Design the bearing block for the hand-tilt worm of a welding positioner, 400 a year. The datum is the middle of the worm, on its shaft's axis.

The 20 mm shaft runs in two bushes, 23 mm outside and 15 long. Between them sit the worm, 42 mm over its threads and 64.2 long with play, and a thrust bearing at each end, 35 x 10. The block mounts on the flat inner face of a 6 mm side frame, 51 mm to one side of the shaft; the frame can be drilled and reached from outside.

A toothed sector, 20 mm thick and centred over the shaft, turns about an axis 153.5 mm away; its tip radius is 138.5. The screw heads on its carrier reach 28 mm toward the frame. A frame rod limits the block to 62 mm at the front.

The teeth push 2.8 kN along the shaft, either way, on a line 18 mm from it toward the sector's axis. They also press the worm away from that axis with 1.0 kN. The mesh must not shift. Grease and grinding dust are normal.

Two separate bearing brackets would have to be lined up at every assembly. I mill one fork from S235 flat bar instead, so both bush seats are reamed in a single pass.

Worm and thrust bearings need 84.2 mm between the lugs. Each lug is 16 mm thick for its 15 mm bush, making the block 116.2 long. The lugs reach 19 mm toward the sector. At their inner faces the tips pass at 21.5, so little more would fit.

The back is 16 mm thick and leaves 7 mm to the passing screw heads. It is shifted 14 mm toward the sector's axis, which puts the dowels within 4 mm of the line of the tooth force, so the thrust hardly twists the block on its seat.

Two 8 mm dowels take the thrust at 1.4 kN each and, square to it, the 1.0 kN that presses the worm away at 0.5 kN each. That makes 1.5 kN a dowel, or 30 MPa in shear. Four M8 threads, 88 mm apart along the shaft, resist tipping: 2.8 kN x 51 mm / 88 mm is 1.6 kN, shared by two screws. The 1.0 kN that presses the worm away tips the block across the shaft, where the threads are only 22 mm apart: 1.0 kN x 51 mm / 22 mm is 2.3 kN, again on two screws. The worst screw carries a share of both, 0.8 + 1.2 = 2.0 kN, well below the 16 kN or so to which an M8 of class 8.8 is tightened.

The model, in FreeCAD:

```python
"""Worm block."""

import FreeCAD as App
import Part
from FreeCAD import Vector

INNER_X = 181
PITCH = {3: 0.5, 4: 0.7, 5: 0.8, 6: 1, 8: 1.25, 10: 1.5, 16: 2}
BEAM_X = 140
SECTOR_T = 20
WORM_X = BEAM_X - SECTOR_T / 2
THRUST_BALL_BEARING_BORE = 20  # bore of the shaft washer
THRUST_BALL_BEARING_H = 10  # height
WORM_SHOULDER = 32
WORM_JOURNAL = THRUST_BALL_BEARING_BORE
THRUST_PLAY = 0.1
WORM_BUSH = (WORM_JOURNAL, 23, 15)  # ISO 3547: bore, outside, length
BLOCK_H, BLOCK_LUG, BLOCK_BACK, BLOCK_CORNER, BLOCK_FILLET, BLOCK_UP = 38, 16, 16, 10, 11, 14  # one block carries both bushes; its back is set toward the sector's axis
BLOCK_HOLES, BLOCK_DOWEL, BLOCK_DOWEL_AT = (22, 88), 8, 24  # two dowels set the mesh and take the thrust
BLOCK_IN = WORM_SHOULDER + THRUST_PLAY + THRUST_BALL_BEARING_H
BLOCK_OUT = BLOCK_IN + BLOCK_LUG


def corners_of(w, h):
    return [(sx * w / 2, sy * h / 2) for sx, sy in ((1, 1), (-1, 1), (-1, -1), (1, -1))]


def drilled(d, depth):
    """A blind hole down from z = 0, with the point of a 140 degree drill."""
    core = d - PITCH[d]
    down = Vector(0, 0, -1)
    thread = Part.makeCylinder(d / 2, depth, Vector(0, 0, 0), down)
    drill = Part.makeCylinder(core / 2, 2 * PITCH[d], Vector(0, 0, -depth), down)
    point = Part.makeCone(core / 2, 0, 0.18 * core, Vector(0, 0, -depth - 2 * PITCH[d]), down)
    return thread.multiFuse([drill, point])


BLOCK_SCREWS = [(y - BLOCK_UP, z) for y, z in corners_of(*BLOCK_HOLES)]
BLOCK_DOWELS = [(-BLOCK_UP, s * BLOCK_DOWEL_AT) for s in (-1, 1)]
BLOCK_FACE, BLOCK_TAP = INNER_X - WORM_X, 13


def lug_outline():
    """Seen along the shaft: X toward the side frame, Y away from the sector."""
    half, back = BLOCK_H / 2, BLOCK_FACE - BLOCK_BACK
    flat, hollows = half - BLOCK_CORNER, [(back - BLOCK_UP, -half), (half - BLOCK_CORNER + BLOCK_UP, half - BLOCK_UP)]
    points = [(-half, flat), (-half, -flat), (-flat, -half), hollows[0], (back, -half - BLOCK_UP), (BLOCK_FACE, -half - BLOCK_UP), (BLOCK_FACE, half - BLOCK_UP), hollows[1], (flat, half), (-flat, half)]
    wire = Part.makePolygon([Vector(x, y, 0) for x, y in points + points[:1]])
    return Part.Face(wire), hollows


hole = drilled(8, BLOCK_TAP).rotated(Vector(0, 0, 0), Vector(0, 1, 0), 90)
outline, hollows = lug_outline()

block = outline.translated(Vector(0, 0, -BLOCK_OUT)).extrude(Vector(0, 0, 2 * BLOCK_OUT))
block = block.makeFillet(BLOCK_FILLET, [e for e in block.Edges if any(e.CenterOfMass.distanceToPoint(Vector(x, y, 0)) < 0.01 for x, y in hollows)])

# room for worm and thrust bearings
room = Part.makeBox(2 * BLOCK_FACE, 2 * BLOCK_H, 2 * BLOCK_IN, Vector(-BLOCK_FACE - BLOCK_BACK, -BLOCK_H, -BLOCK_IN))
room = room.makeFillet(BLOCK_FILLET, [e for e in room.Edges if e.BoundBox.YLength > BLOCK_H])
block = block.cut(room)

block = block.cut(Part.makeCylinder(WORM_BUSH[1] / 2, 2 * BLOCK_OUT + 2, Vector(0, 0, -BLOCK_OUT - 1)))
block = block.makeChamfer(0.5, [e for e in block.Edges if e.isClosed() and abs(abs(e.CenterOfMass.z) - BLOCK_OUT) < 0.01])

holes = [hole.translated(Vector(BLOCK_FACE, y, z)) for y, z in BLOCK_SCREWS]
holes += [Part.makeCylinder(BLOCK_DOWEL / 2, BLOCK_BACK + 1, Vector(BLOCK_FACE, y, z), Vector(-1, 0, 0)) for y, z in BLOCK_DOWELS]
block = block.cut(holes)

result = block
Part.show(result)
```
